Our kart's rear wheels need a tyre body that holds three bought rubber rings, since the maker can't print anything soft. The rings are 13 × 1.5 mm nitrile, about 1.4 mm thick once stretched, and must measure 19.4 mm over the outside.

The rim is in two halves that meet at the tyre's mid-plane. It is 11.44 mm in diameter and reaches 7.7 mm inboard and 7.9 mm outboard of that plane. Both halves are bevelled 0.55 mm where they meet. The outboard half has three equally spaced slots, 1.8 mm wide, running 1.8 mm outboard from the plane, with their floors at a radius of 5.15 mm.

If someone holds one wheel, all of the axle's 0.028 N m goes through this part. It should look like a kart slick. 400 a year, for indoor floors.

Grip comes from the rings, so the body can be hard PLA. It is 18 mm in diameter and 15 mm wide, just inside the rim's ends. Each ring lies half sunk, which brings it to 19.4 mm. The rings sit at the middle and 3.7 mm to each side.

The 11.4 mm bore presses on the rim. A press fit alone could creep or slip, so a 0.5 mm ridge at mid-width is trapped between the bevels, and three keys 1.6 mm wide drop into the slots. At stall each key takes about 1.7 N on the 0.52 mm² of flank that the rim's bevel leaves it, some 3.3 MPa.

It prints standing on its inboard side. That edge therefore has a steep curve, while the outboard shoulder can have a full 3.1 mm radius for looks. The groove flanks open outward so that they need no support.

The model, in FreeCAD:

```python
"""Rear tyre, +Z outboard. Its bead is caught between the rim's two halves; three keys on it take the drive."""

import math
import FreeCAD as App
import Part
from FreeCAD import Vector

WHEEL_D = 19.4                      # over the O-rings
PLAY = 0.2
RIM_D = 11.4
TYRE_D, CORD_D, SHOULDER_R, GROOVE_FLANK = 18, 1.4, 3.1, 35
REAR_W = 15
REAR_RINGS = (-3.7, 0, 3.7)
RIM_FLOOR = 2
RIM_SCREWS = 3
TYRE_BEAD = 0.5
KEY_W = 1.6
SIDES = (1, -1)                     # a groove's outboard and inboard flanks


def polar(radius, degrees):
    return Vector(radius * math.cos(math.radians(degrees)), 0, radius * math.sin(math.radians(degrees)))


def tyre(width, rings, bead, bead_at=0):
    """A rounded outer shoulder, a steeper curved inner one to print on, and a groove for each O-ring."""
    bore, tread, side = RIM_D / 2, TYRE_D / 2, width / 2
    inner = Part.makePolygon([
        Vector(tread - SHOULDER_R, 0, side),
        Vector(bore, 0, side - 0.2),
        Vector(bore, 0, bead_at + bead),            # a ring in the bore
        Vector(bore - bead, 0, bead_at),
        Vector(bore, 0, bead_at - bead),
        Vector(bore, 0, 0.2 - side),
        Vector(bore + 0.2, 0, -side),
        Vector(tread - 1.6, 0, -side),
    ])
    low, high = Vector(tread, 0, 3 - side), Vector(tread, 0, side - SHOULDER_R)
    shoulder = Vector(tread - SHOULDER_R, 0, side - SHOULDER_R)
    outer = [
        Part.Arc(Vector(tread - 1.6, 0, -side), Vector(tread - 0.45, 0, 1.3 - side), low).toShape(),
        Part.LineSegment(low, high).toShape(),
        Part.Arc(high, shoulder + polar(SHOULDER_R, 45), Vector(tread - SHOULDER_R, 0, side)).toShape(),
    ]
    profile = Part.Face(Part.Wire(inner.Edges + outer))
    for z in rings:             # the grooves' flanks open out, so that they print without support
        centre = Vector((WHEEL_D - CORD_D) / 2, 0, z)
        feet = [centre + polar(CORD_D / 2, s * (90 + GROOVE_FLANK)) for s in SIDES]
        floor = Part.Arc(feet[0], centre + polar(CORD_D / 2, 180), feet[1]).toShape()
        flanks = Part.makePolygon([feet[1], feet[1] + polar(1, -GROOVE_FLANK), feet[0] + polar(1, GROOVE_FLANK), feet[0]])
        profile = profile.cut(Part.Face(Part.Wire([floor] + flanks.Edges)))
    return profile.Faces[0].revolve(Vector(0, 0, 0), Vector(0, 0, 1), 360)


ring = tyre(REAR_W, REAR_RINGS, TYRE_BEAD)
key = Part.makeBox(2 * TYRE_BEAD, KEY_W, RIM_FLOOR - 2 * PLAY, Vector(RIM_D / 2 - TYRE_BEAD + 0.05, -KEY_W / 2, 0))
keys = [key.rotated(Vector(0, 0, 0), Vector(0, 0, 1), (180 + 360 * i) / RIM_SCREWS) for i in range(RIM_SCREWS)]

result = ring.multiFuse(keys).removeSplitter()
Part.show(result)
```
